- Mounts a small lift motor on a robot's deck and lets its belt be fitted and tensioned.
- Datum: the motor's axis in its working position; +y points away from the driven pulley.
- Motor: 42 mm square face, 22 mm pilot 2 mm high, four M3 threads 7 mm deep at ±15.5 mm. It stands on top, shaft down.
- Deck below: flat, with a 30 mm hole round the shaft and M6 threads at x ±30, y 0. Nothing may stick out under the plate.
- The motor must move 4 mm toward the driven pulley to slip the endless belt on, and 2 mm away to tighten it.
- Belt pull from the motor's torque: 25 N rated and 50 N at peak, plus tension.
- One per robot, 300 a year.

An endless belt needs a motor that slides, so the adjustment goes into this plate and the deck keeps plain threads.

The plate is laser-cut from 6 mm aluminium, 84 × 42 mm. Two slots, 6.6 mm wide with 6 mm of travel, lie at x ±30. Their middle is shifted 1 mm, which gives 4 mm one way and 2 mm the other. At ±30 mm the M6 heads, 10.5 mm across, clear the motor's sides by 3.75 mm.

The motor is screwed on from below. Four holes are countersunk so that the M3 heads lie flush and the plate slides flat on the deck; this needs a plate thicker than the heads. A 22.4 mm hole centres the motor's pilot.

CAD program (FreeCAD, mm):

```python
"""Motor plate. The lift motor is screwed to it, and both slide on the deck: toward the driven pulley to take the belt, and away from it to tension it.

Drawn upside down: the motor stands on the face at z = 0, and the countersunk face at z = 6 lies on the deck.
"""

import FreeCAD as App
import Part
from FreeCAD import Vector

PLATE = 6
LIFT_MOTOR, LIFT_MOTOR_HOLES, LIFT_PILOT = (42, 78), 31, 22  # NEMA 17 face
MOTOR_PLATE_L, MOTOR_PLATE_SCREW, BELT_SLACK, BELT_TAKE_UP = 84, 30, 4, 2
LIFT_MOTOR_SCREWS = [(x * LIFT_MOTOR_HOLES / 2, y * LIFT_MOTOR_HOLES / 2) for x in (-1, 1) for y in (-1, 1)]
CLEAR = {3: 3.4, 4: 4.5, 5: 5.5, 6: 6.6, 8: 9}  # ISO 273 clearance holes
SUNK_HEAD = 2.24  # ISO 10642, in diameters


def both(*points):
    """Each point on the left and on the right."""
    return [(side * p[0], *p[1:]) for p in points for side in (1, -1)]


def slot(x, y, travel, width):
    """Slot along y through the plate, centred on x, y."""
    r, low, high = width / 2, y - travel / 2, y + travel / 2
    outline = Part.Wire([
        Part.LineSegment(Vector(x + r, low, 0), Vector(x + r, high, 0)).toShape(),
        Part.Arc(Vector(x + r, high, 0), Vector(x, high + r, 0), Vector(x - r, high, 0)).toShape(),
        Part.LineSegment(Vector(x - r, high, 0), Vector(x - r, low, 0)).toShape(),
        Part.Arc(Vector(x - r, low, 0), Vector(x, low - r, 0), Vector(x + r, low, 0)).toShape(),
    ])
    return Part.Face(outline).extrude(Vector(0, 0, PLATE))


def countersink(shape, d, points):
    """Countersunk holes of 90 degrees, down from the points through the shape."""
    head = SUNK_HEAD * d / 2
    for p in points:
        shape = shape.cut(Part.makeCylinder(CLEAR[d] / 2, PLATE, Vector(*p), Vector(0, 0, -1)))
        shape = shape.cut(Part.makeCone(head, 0, head, Vector(*p), Vector(0, 0, -1)))
    return shape


plate = Part.makeBox(MOTOR_PLATE_L, LIFT_MOTOR[0], PLATE, Vector(-MOTOR_PLATE_L / 2, -LIFT_MOTOR[0] / 2, 0))
plate = plate.makeFillet(4, [e for e in plate.Edges if e.BoundBox.ZLength > PLATE / 2])
plate = plate.cut(Part.makeCylinder((LIFT_PILOT + 0.4) / 2, PLATE))
for x, y in both((MOTOR_PLATE_SCREW, (BELT_SLACK - BELT_TAKE_UP) / 2)):
    plate = plate.cut(slot(x, y, BELT_SLACK + BELT_TAKE_UP, CLEAR[6]))
plate = countersink(plate, 3, [(x, y, PLATE) for x, y in LIFT_MOTOR_SCREWS])

result = plate
Part.show(result)
```
